Inside the water-cooled bottom lid of a vacuum furnace, a 6 mm stainless tray of 1,245 mm radius carries the floor insulation, and it must be held fast at its centre only, so that it can grow outward over a support ring on which it slides. On the lid's axis, the tray's underside lies 310.1 mm above the lowest point of the stainless dish, whose inner surface is a sphere of 3,035 mm radius; the tray has a 120 mm hole there, through which an 80 mm graphite post, with 1 mm free round it in the insulation, passes down to a socket 100 mm across and 60 mm high on the dish. Tray and insulation weigh 3.8 kN, part of which the support ring takes, the space is under vacuum or argon and must not trap air, and three furnaces are built a year.

What is wanted is one fixed point in the middle, with free room for the post inside it. A piece of 304 tube, 140 mm across with a 3 mm wall, gives both. It is sawn to length and welded to the dish and the tray, which are stainless too.

Its bore of 134 mm clears the socket by 17 mm all round. At 70 mm radius the dish has risen by 70² / (2 x 3,035) = 0.8 mm, so the tray's underside lies 309.3 mm above the tube's foot. Because the dish is round about the same axis, a square cut meets it evenly and no shaping is needed.

A tube that ended at the underside couldn't be welded to the tray. The joint would lie 1,175 mm in from the tray's edge, behind the support ring, and from above a tray with a 120 mm hole would hide it, reaching 7 mm in over the tube's bore. The tube is therefore 3 mm longer, 312.3 mm, and the tray's designer is asked to open the middle hole from 120 to 142 mm. The tube's end then stands halfway up the hole, with 1 mm free all round, and is welded there from above before the insulation goes in. Neither part may be made until the larger hole is agreed: with a 120 mm hole the tray would sit on the tube's end, 3 mm above its support ring.

Even if it carried the whole 3.8 kN, its 1,290 mm² would see only 3 MPa. A thin wall is therefore enough, and it also leads little heat from the tray into the dish. Air escapes upward round the post, so the tube needs no vent holes.

The part in build123d (millimetres):

```python
"""Tray hub."""

from math import cos, radians, sin, sqrt
from build123d import *

LID_FLANGE_T = 50
LID_TOP = 1385
LID_UNDER = LID_TOP - LID_FLANGE_T
JACKET_R = 1570
SHELL_R = 1525
WALL_DEPTH = JACKET_R - SHELL_R  # from the jacket's skin to the vacuum
KNUCKLE_R, LID_R = 250, 1540  # torispherical heads: the crown's radius is their diameter
FELT_T = 200
FLOOR_TOP = 1335
TRAY_T = 6
TRAY_Z = FLOOR_TOP - FELT_T - TRAY_T
TRAY_HUB = (140, 3)
LOW = (Align.CENTER, Align.CENTER, Align.MIN)


def dome(radius, r, inset=0):
    """Height of a dished head's crown over its rim at r, inset from its skin."""
    return sqrt((2 * radius - inset) ** 2 - r**2) - sqrt((2 * radius - KNUCKLE_R) ** 2 - (radius - KNUCKLE_R) ** 2)


def boss(d, z0, z1, xy=(0, 0), mode=Mode.ADD):
    with Locations((*xy, min(z0, z1))):
        Cylinder(d / 2, abs(z1 - z0), align=LOW, mode=mode)


def bores(d, z0, z1, points=((0, 0),)):
    with Locations(*[(*p, min(z0, z1)) for p in points]):
        Cylinder(d / 2, abs(z1 - z0), align=LOW, mode=Mode.SUBTRACT)


def mitres(length, start, end):
    for z, angle, keep in ((0, start, Keep.TOP), (length, end, Keep.BOTTOM)):
        split(bisect_by=Plane((0, 0, z), z_dir=(-sin(radians(angle)), 0, cos(radians(angle)))), keep=keep)


TRAY_HUB_Z = LID_UNDER - dome(LID_R, TRAY_HUB[0] / 2, WALL_DEPTH)
section = TRAY_HUB
length = TRAY_Z + TRAY_T / 2 - TRAY_HUB_Z  # its end stands halfway up the tray's hole, and is welded there from above
start = 0

d, wall = section
with BuildPart() as piece:
    boss(d, -d, length + d)
    if wall:
        bores(d - 2 * wall, -d, length + d)
    mitres(length, start, 0)

result = piece.part
```
